The winch and control box on top of our trolley needs a cover that also serves as the control panel.

It lies on a rectangle of 25 mm square tube, 510 mm wide and 315 mm deep outside, and must come off for service. From the front left corner, the controls sit 130 mm back: emergency stop, lamp and start button at 240, 274 and 306 mm, all standard 22 mm units with 29 mm bezels, and a speed knob with an 8 mm threaded neck at 354 mm. The cover needs its own M5 earth point at 449 mm across and 85 mm back, clear of the controls. People will hit the stop with 50 N or so. Dust and splashes fall on it, and hands run along its edge. 300 a year.

The tube frame already supports all four sides, so a flat sheet is enough and no folds are needed. I use 1.2 mm DC01, laser-cut to 510 x 315 mm, flush with the frame, with 5 mm corner radii. A 50 N blow near the middle bends it about 2 mm.

Six tapping screws hold it, three along each side, 12.5 mm in from the edge and so over the middle of the tubes. They are 125 mm apart. Their holes are 5 mm for 4.2 mm screws, which takes up the welded frame's tolerance.

The three control units get 22.4 mm holes and the knob 8.4 mm. The earth bolt has a 5.5 mm hole, and the paint is masked there so that the terminal touches bare steel.

The sheet is too large to tumble, so its outer edge is broken 0.3 mm by brushing, for the hands that meet it. Then it is painted.

CAD program (FreeCAD, mm):

```python
"""Box lid. The origin is the middle of its underside, X runs right and Y back; the front left corner is at (-255, -157.5)."""

import FreeCAD as App
import Part
from FreeCAD import Vector

SIDES = (-1, 1)  # left, right
CLEAR = {3: 3.4, 4: 4.5, 5: 5.5, 6: 6.6, 8: 9, 10: 11, 12: 13}
EDGE_BREAK = 0.3  # on cut edges that a hand meets

POST_W = 25
TROLLEY_W = 510
TROLLEY_BACK = 485
POST_X = (TROLLEY_W - POST_W) / 2
SET_BACK = 170  # the lid's front edge; this and the other Y values below are in the trolley's coordinates
PLATE_R = 5
LID_T = 1.2
LID_SCREWS_Y = (195, 320, 445)
PANEL_Y, STOP_X, LAMP_X, START_X, KNOB_X, PANEL_HOLE_D, KNOB_HOLE_D = 300, -15, 19, 51, 99, 22.4, 8.4  # IEC 60947-5-1 holes
LID_EARTH_AT = (194, 255)
LID_Y = (SET_BACK + TROLLEY_BACK) / 2
LID_SCREWS = [(s * POST_X, y) for s in SIDES for y in LID_SCREWS_Y]


def discs(d, start, end, centres):
    return [Part.makeCylinder(d / 2, end - start, Vector(x, y, start)) for x, y in centres]


def slab(w, h, start, end, r):
    box = Part.makeBox(w, h, end - start, Vector(-w / 2, -h / 2, start))
    corners = [e for e in box.Edges if abs(e.CenterOfMass.z - (start + end) / 2) < 0.01]
    return box.makeFillet(r, corners)


def box_lid_sheet():
    y = PANEL_Y - LID_Y
    plate = slab(TROLLEY_W, TROLLEY_BACK - SET_BACK, 0, LID_T, PLATE_R)
    outline = [e for e in plate.Edges if abs(e.CenterOfMass.z - LID_T / 2) > 0.01]
    plate = plate.makeChamfer(EDGE_BREAK, outline)

    holes = discs(PANEL_HOLE_D, 0, LID_T, [(x, y) for x in (STOP_X, LAMP_X, START_X)])
    holes += discs(KNOB_HOLE_D, 0, LID_T, [(KNOB_X, y)])
    holes += discs(CLEAR[5], 0, LID_T, [(LID_EARTH_AT[0], LID_EARTH_AT[1] - LID_Y)])
    holes += discs(CLEAR[4] + 0.5, 0, LID_T, [(sx, sy - LID_Y) for sx, sy in LID_SCREWS])
    return plate.cut(Part.makeCompound(holes))


result = box_lid_sheet()
Part.show(result)
```
